Upright front of a chiller cabinet, carrying the condenser coil and the control panel. Datum: cabinet centreline at floor level; x towards the reservoir, z up, in mm.

- Floor pan: top at z 73, holes at x −130, 0, 130, 13 behind the front face.
- Shelf: 378 wide, side holes at z 385, 20 behind the face.
- Coil with fan: 7 kg, centre of mass 80 behind; fins 298 × 280 about z 222, 5.5 behind the face; fan shroud over and under them, its edge 3.5 behind; M4 screws at x ±163, z 110 and 334.
- Reservoir: 64 wide about x 144, z 401 to 630, slides in from the front.
- Intake grille: M4 studs at x ±180, z 140 and 355.
- Control panel: screws at (−175, 437), (−135, 437), (−10, 635), (−180, 635); gauge fitting, 20 across, at (−155, 437); cable grommet for a 40 hole at (−50, 591).
- Trim: screws at x 28 and 84, z 420 and 631.
- Earth leads: pressed-in M4 studs, hole 4, pointing inwards at (56, 460) and (56, 615), and in the side flange away from the reservoir at z 590, 22 behind the face; toothed washers bite through the paint.
- Wiring inside: M4 screws for loom clips at (45, 565) and (96, 455); push-in cable tie mounts, hole 4.8, at (−120, 490) and (−110, 595).
- Side covers: M4 screws from above at x ±178, z 645, 14 behind the face.
- Indoors; 1,500 a year.

Nearly everything here is a hole in one plane, so I make it from a single 1.5 mm DC01 sheet, turret punched, bent and powder coated. Flanges 36 mm deep at the sides and 22 mm at top and bottom turn it into a stiff tray and give the shelf, floor pan and side covers something to fasten to.

The coil window is 298 × 276 mm, so the sheet laps the fins by 2 mm at top and bottom. The lap alone doesn't seal, as the fins stand 4 mm behind the sheet; the fan's shroud reaches over and under them to 2 mm from it. The two slots that remain, 1.4% of the window's area, still let a little cabinet air slip in. The coil's load is small: 7 kg at 80 mm, over screws 224 mm apart, pulls about 12 N on each upper screw.

The reservoir's opening is 66 × 232 mm, which leaves 1 mm each side and 2 mm over its neck. That leaves only 13.5 mm of face beside it, and the 36 mm flange stiffens that strip. The gauge fitting gets a 25 mm hole.

An M4 thread would have only two turns in this sheet, so the threads are pressed-in clinch nuts.

CAD program (build123d, mm):

```python
"""Front frame. The origin is on the floor, on the centreline under the cabinet's rear; y runs forward, and the front face lies at y 563."""

from build123d import *

RIGHT, LEFT, FORE, AFT, UP, DOWN = (1, 0, 0), (-1, 0, 0), (0, 1, 0), (0, -1, 0), (0, 0, 1), (0, 0, -1)
BOTH = (1, -1)
CUT = Mode.SUBTRACT
DEPTH = 563
SKIN, FRAME, PLATE, PAN = 1.2, 1.5, 2, 3  # sheet: covers, frames, shelf, base; each is bent at a radius of its thickness
DECK = 73
UNDER = DECK - PAN
SIDE_LO = 53
SIDE_HI = 646
FRAME_HALF, FRAME_FLANGE, FRAME_LEDGE, FRAME_TOP = 190.5, 36, 22, SIDE_HI - SKIN
TAB_X = 108.5
TAB_SCREW_Z = 637
SHELF_Z = 401
CLINCH_HOLE = 5.4
CLIP = 1.2
GAUGE_X = -155
GAUGE_Z = 437
BAND = 0.8
SWITCHGEAR_X = 84
HOOD_Y = (160, 378)
HOOD_H = 100
GEAR_Z, HOOD_Z = SHELF_Z + 14, SHELF_Z + 12  # the switchgear stands on a deck, clear of anything spilt on the shelf
GEAR_Y = (HOOD_Y[0] + 2, HOOD_Y[1] - 2)
LOOM_GROMMET = (40, 32)
TIE_HOLE = 4.8
TUBE_PITCH = 28
LEVELS = 10
COIL_Z = 222
COIL_HALF = 149
COIL_DEPTH = 64
COIL_Y = DEPTH - FRAME - COIL_DEPTH / 2
COIL_BACK = COIL_Y - COIL_DEPTH / 2
LEVEL_Z = [COIL_Z + (LEVELS - 1) * TUBE_PITCH / 2 - k * TUBE_PITCH for k in range(LEVELS)]
LINE = (7.94, 0.7)
HEADER = (22.22, 1.1)
SOCKET = 8
NIPPLE = 40
SHROUD_Y = 452
FAN_HOLES = 240
FAN_FLANGE = 3
LOOP_X = COIL_HALF + SKIN + CLIP + LINE[0] / 2
RISER_Y = 466
HOT_TEE_Z = 170
BYPASS_TOP = 320
BYPASS_Y = 365
HANGER_AT = 60
WATER_Y = 86
GAS_Y = 128
LOW_Z = 162
EVAPORATOR_MOUTH = -110
JOINT = NIPPLE - 2 * SOCKET  # bare tube between two sockets: room for a wet rag, a cutter or a clip
TEE_L = 30
EXPANSION_L = 56
TEE_X = EVAPORATOR_MOUTH + JOINT + TEE_L / 2
EXPANSION_X = TEE_X + JOINT + (TEE_L + EXPANSION_L) / 2
DRIER_X = 170
DRIER_Y = 312
DRIER_Z = LEVEL_Z[-1]
DRIER_D = 44
VALVE_STAND_X, CLIP_REACH = (EXPANSION_X + (EXPANSION_L + JOINT) / 2, 132), 12
STAND_X = 65
FOAM = 5
TANK_X = 144
TANK_HALF = 32
NECK_TOP = 630


def at(point, axis=UP, x_dir=None):
    """The place whose z axis is axis."""
    return Location(Plane(point, x_dir=x_dir or (FORE if axis[0] else RIGHT), z_dir=axis))


def block(x, y, z, mode=Mode.ADD):
    """A box between two values on each axis."""
    with Locations((sum(x) / 2, sum(y) / 2, sum(z) / 2)):
        Box(abs(x[1] - x[0]), abs(y[1] - y[0]), abs(z[1] - z[0]), mode=mode)


def holes(places, d):
    """Holes through the sheets that lie under fasteners."""
    with Locations(*[place * Pos(0, 0, -2) for place in places]):
        Cylinder(d / 2, 9, mode=CUT)


def behind(places, depth):
    """The far face of what fasteners pass through, with z away from their heads."""
    return [place * at((0, 0, -depth), DOWN) for place in places]


def bent(axis, points, t, span, radius=None):
    """Sheet folded along a middle line, over a span along the axis."""
    plane = {RIGHT: Plane.YZ, FORE: Plane.XZ, UP: Plane.XY}[axis]
    with BuildPart() as sheet:
        with BuildSketch(Plane(Vector(axis) * min(span), plane.x_dir, plane.z_dir)):
            with BuildLine():
                FilletPolyline(*points, radius=radius or 1.5 * t)
            trace(line_width=t)
        extrude(amount=max(span) - min(span), dir=axis)
    return sheet.part


def mirrored(points):
    return [(-a, b) for a, b in points[::-1]] + points


OTHER_SIDE = Pos(0, DEPTH) * Rot(0, 0, 180)
GRILLE_SCREWS = [at((s * x, 0, z), AFT) for x, z in ((TAB_X, 606.5), (127, 424.5), (176.3, 337.5), (176.3, 110)) for s in BOTH]
TOP_SCREWS = [at((s * TAB_X, 0, TAB_SCREW_Z), AFT) for s in BOTH]
SIDE_TOP_SCREWS = [at((s * 178, y, SIDE_HI)) for y in (14, DEPTH - 14) for s in BOTH]
SIDE_FOOT_SCREWS = [at((s * 198, y, SIDE_LO), DOWN) for s in BOTH for y in (100, DEPTH - 100)]
COIL_SCREWS = [at((s * 163, DEPTH, COIL_Z + k * 4 * TUBE_PITCH), FORE) for s in BOTH for k in BOTH]
SHROUD_SCREWS = [at((s * 163, COIL_BACK - SKIN, COIL_Z + k * 4 * TUBE_PITCH), AFT) for s in BOTH for k in BOTH]
TRIM_SCREWS = [at((x, DEPTH - FRAME, z), AFT) for x in (28, 84) for z in (420, 631)]
BEZEL_SCREWS = [at((x, DEPTH - FRAME, z), AFT) for x, z in ((GAUGE_X - 20, GAUGE_Z), (GAUGE_X + 20, GAUGE_Z), (-10, 635), (-180, 635))]
FAN_SCREWS = [at((a * FAN_HOLES / 2, SHROUD_Y - FAN_FLANGE, COIL_Z + b * FAN_HOLES / 2), AFT) for a in BOTH for b in BOTH]
CONTACTOR, RELAY, PSU = [Pos(x, y, GEAR_Z) for x, y in ((101, 224), (60, 258), (98, 334))]
HOOD_SCREWS = [Pos(SWITCHGEAR_X, y + s * 10, HOOD_Z + HOOD_H) for y, s in zip(GEAR_Y, BOTH)]
CONTACTOR_SCREWS = [unit * Pos(0, s * reach, 2) for unit, reach in ((CONTACTOR, 36), (RELAY, 30)) for s in BOTH]
BALL_STUDS = [at((s * 180, DEPTH, z), FORE) for s in BOTH for z in (140, 355)]
STAND_Y = WATER_Y + HEADER[0] / 2 + FOAM + BAND - 0.3
CLIP_SCREW, DRIER_SCREW = at((STAND_X, STAND_Y - BAND, LOW_Z - 28), AFT), at((DRIER_X - 32, DRIER_Y + 14, DRIER_Z - DRIER_D / 2), UP, AFT)
BYPASS_WAY = Vector(LOOP_X - TEE_X, BYPASS_Y - GAS_Y).normalized()
HANGER = at(Vector(TEE_X, GAS_Y, BYPASS_TOP) + BYPASS_WAY * HANGER_AT, UP, tuple(BYPASS_WAY))
HANGER_SCREW = at((0, -CLIP_REACH, LINE[0] / 2), DOWN, LEFT)
PIPE_SCREWS = [*[at((x, GAS_Y + CLIP_REACH, LOW_Z - LINE[0] / 2), UP, LEFT) for x in VALVE_STAND_X], at((LOOP_X - LINE[0] / 2, RISER_Y + CLIP_REACH, HOT_TEE_Z + 30), RIGHT, UP),
               HANGER * HANGER_SCREW]
LOOM_SCREWS = [at((x, DEPTH - FRAME - CLIP, z), AFT, way) for x, z, way in ((45, 565, RIGHT), (96, 455, UP))]
FOOT_RIVETS = [at((x, DEPTH - 13, UNDER), DOWN) for x in (-130, 0, 130)]
SHELF_RIVETS = [at((s * FRAME_HALF, y, SHELF_Z - 16), (s, 0, 0)) for y in (DEPTH - 20, 22) for s in BOTH]
LOOM_HOLE = at((-50, DEPTH, 591), FORE)
TIE_MOUNTS = {  # sheet and place; the wires lie along its x
    **{name: ("Shelf-1", at((x, y, SHELF_Z - PLATE), DOWN, way)) for name, x, y, way in (
        ("trunk 1", 92, 448, FORE), ("trunk 2", 100, 315, FORE), ("trunk 3", 112, 190, FORE), ("high 1", 176, 335, FORE), ("low 1", -15, 280, LEFT), ("low 2", -155, 265, LEFT),
        ("cord 1", -95, 242, LEFT), ("cord 2", 0, 242, LEFT))},
    **{name: ("Shelf-1", at((x, y, SHELF_Z), UP, FORE)) for name, x, y in (("branch", 92, 465), ("earth", 62, 470), ("probe 1", -145, 200), ("probe 2", -145, 335), ("probe 3", -145, 470))},
    **{name: ("Front frame-1", at((x, DEPTH - FRAME, z), AFT, way)) for name, x, z, way in (("probe 4", -120, 490, UP), ("probe 5", -110, 595, RIGHT))}}
CLINCHED = {"Base-1": behind(SIDE_FOOT_SCREWS, SKIN + PAN) + behind([DRIER_SCREW], DRIER_SCREW.position.Z - UNDER),  # the nuts that are pressed into each sheet
            "Rear frame-1": behind(GRILLE_SCREWS + TOP_SCREWS + SIDE_TOP_SCREWS[:2], SKIN + FRAME),
            "Front frame-1": behind(SIDE_TOP_SCREWS[2:], SKIN + FRAME) + behind(BALL_STUDS, FRAME) + behind(LOOM_SCREWS, CLIP + FRAME),
            "Trim-1": behind(TRIM_SCREWS, FRAME + SKIN),
            "End plate-1": behind(COIL_SCREWS[:2], FRAME + SKIN) + behind(SHROUD_SCREWS[:2], 2 * SKIN),
            "End plate-2": behind(COIL_SCREWS[2:], FRAME + SKIN) + behind(SHROUD_SCREWS[2:], 2 * SKIN),
            "Switchgear deck-1": behind(CONTACTOR_SCREWS, 2 + FRAME) + behind(HOOD_SCREWS, SKIN + FRAME),
            "Shroud-1": behind(FAN_SCREWS, FAN_FLANGE + SKIN) + behind(PIPE_SCREWS[2:3], CLIP + SKIN),
            **{f"Valve stand-{k}": behind([screw], CLIP + FRAME) for k, screw in enumerate(PIPE_SCREWS[:2], 1)},
            "Header stand-1": behind([CLIP_SCREW], BAND + FRAME),
            "Pipe hanger-1": behind(PIPE_SCREWS[3:], CLIP + FRAME)}
EARTHED = {  # sheet, stud, thickness, the angle of each ring: two at most, and the inlet's alone
    **{name: ("Rear frame-1", at((FRAME_HALF, 22, z), LEFT), FRAME, turns) for name, z, turns in (("inlet", 450, [0]), ("rear high", 560, [15, -45]), ("rear low", 355, [0]))},
    "base": ("Base-1", Pos(150, 160, UNDER), PAN, [-90]),
    **{name: ("Switchgear deck-1", Pos(x, y, GEAR_Z - FRAME), FRAME, turns) for name, x, y, turns in (("feed", 58, 188, [110, 60]), ("supply", 56, 316, [-90]), ("motors", 58, 352, [-115, -65]))},
    "deck wall": ("Switchgear deck-1", at((SWITCHGEAR_X, GEAR_Y[1] - FRAME / 2, 444), FORE), FRAME, [80]),
    **{name: ("Front frame-1", at((56, DEPTH, z), AFT), FRAME, [turn]) for name, z, turn in (("front low", 460, -90), ("front high", 615, 0))},
    "front left": ("Front frame-1", at((-FRAME_HALF, DEPTH - 22, 590), RIGHT), FRAME, [180]),
    "top": ("Top cover-1", at((60, DEPTH, 654), AFT), SKIN, [180]),
    "right": ("Side panel-1", at((185, 100, SIDE_HI), DOWN), SKIN, [-90]), "left": ("Side panel-2", OTHER_SIDE * at((185, 100, SIDE_HI), DOWN), SKIN, [-90])}


def insert_holes(sheet):
    """Holes for a sheet's clinch nuts, earth studs and tie mounts."""
    for place in CLINCHED.get(sheet, []):
        holes([place], CLINCH_HOLE)
    for name, place, t, _ in EARTHED.values():
        if name == sheet:
            holes([place * Pos(0, 0, t)], 4)
    for name, place in TIE_MOUNTS.values():
        if name == sheet:
            holes([place], TIE_HOLE)


face, side, flat = DEPTH - FRAME / 2, FRAME_HALF - FRAME / 2, FRAME_HALF - 3 * FRAME
low, top, back = DECK + FRAME / 2, FRAME_TOP - FRAME / 2, DEPTH - FRAME_LEDGE
with BuildPart() as frame:
    add(bent(UP, mirrored([(side, face), (side, DEPTH - FRAME_FLANGE)]), FRAME, (DECK + 3 * FRAME, FRAME_TOP - 3 * FRAME)))
    add(bent(RIGHT, [(back, low), (face, low), (face, top), (back, top)], FRAME, (-flat, flat)))
    block((-COIL_HALF, COIL_HALF), (DEPTH - 2, DEPTH), (COIL_Z - 138, COIL_Z + 138), CUT)
    block((TANK_X - TANK_HALF - 1, TANK_X + TANK_HALF + 1), (DEPTH - 2, DEPTH), (SHELF_Z - 1, NECK_TOP + 2), CUT)  # the reservoir passes through
    insert_holes("Front frame-1")
    holes(FOOT_RIVETS + SHELF_RIVETS[:2], 4.1)
    holes(COIL_SCREWS + TRIM_SCREWS + BEZEL_SCREWS, 5)
    holes([at((GAUGE_X, DEPTH, GAUGE_Z), FORE)], 25)
    holes([LOOM_HOLE], LOOM_GROMMET[0])

result = frame.part
```
